The fixed end of a bar load cell has to be anchored on a robot's deck. Datum: the glass's axis on the deck's top, x along the load cell.

The cell's fixed M5 screw is at x 40 and comes from below, with a 15 mm washer, through a 16 mm hole in the deck. It is tightened to 1 N m. The cell's underside lies 6 mm above the deck, with a 3 mm pad between it and your part. The free end needs a stop at x −5: an M3 screw whose head is 2.4 mm high.

The deck has M3 holes at (−54, 0), (−5, 0) and (40, ±22.5). Washers 7 mm across lie at (±62.5, −22), a lead's opening starts at x −60.5, and a bottle's opening at y 35. A hand may press 49 N at the origin. Expect drips. One a year.

The deck is cut away under the M5 screw, so this plate must take the washer's pressure. Tightening to 1 N m gives about 1,000 N. Over the 153 mm² between the 15 mm washer and a 5.5 mm hole that is 6.5 MPa, which acrylic carries.

It is a flat laser-cut plate of 3 mm acrylic. With the pad it brings the cell to its 6 mm, and the stop's head then stands 6 − 3 − 2.4 = 0.6 mm below the free end.

The plate is 118 × 54 mm. It covers all four M3 holes, 3.4 mm each, and ends 1.5 mm short of the lead's opening. Square corners would touch the 7 mm washers, so the corners have 12 mm radii, which leave 1.5 mm.

The two screws at x 40 hold the plate down beside the cell's screw, where the pressed cell tries to lift it.

The part in FreeCAD (millimetres):

```python
"""Scale base."""

import FreeCAD as App
import Part
from FreeCAD import Vector

T = 3
M3_HOLE = 3.4
M5_HOLE = 5.5
BAR_HOLES = 40
BASE_W, BASE_R, BASE_BOLT_X, STOP_X = 118, 12, -54, -5  # the stop's head stands 0.6 under the load cell's free end
PLATFORM_L = 54
PLATFORM_BOLTS = 45
BASE_BOLT, STOP_BOLT = (BASE_BOLT_X, 0), (STOP_X, 0)  # from the middle of the scale
FORK_BOLTS = [(BAR_HOLES, s * PLATFORM_BOLTS / 2) for s in (-1, 1)]

base = Part.makeBox(BASE_W, PLATFORM_L, T, Vector(-BASE_W / 2, -PLATFORM_L / 2, 0))
corners = [e for e in base.Edges if abs(e.Length - T) < 1e-6]
base = base.makeFillet(BASE_R, corners)

holes = [Part.makeCylinder(M3_HOLE / 2, T + 2, Vector(x, y, -1)) for x, y in (BASE_BOLT, STOP_BOLT, *FORK_BOLTS)]
holes.append(Part.makeCylinder(M5_HOLE / 2, T + 2, Vector(BAR_HOLES, 0, -1)))

result = base.cut(holes)
Part.show(result)
```
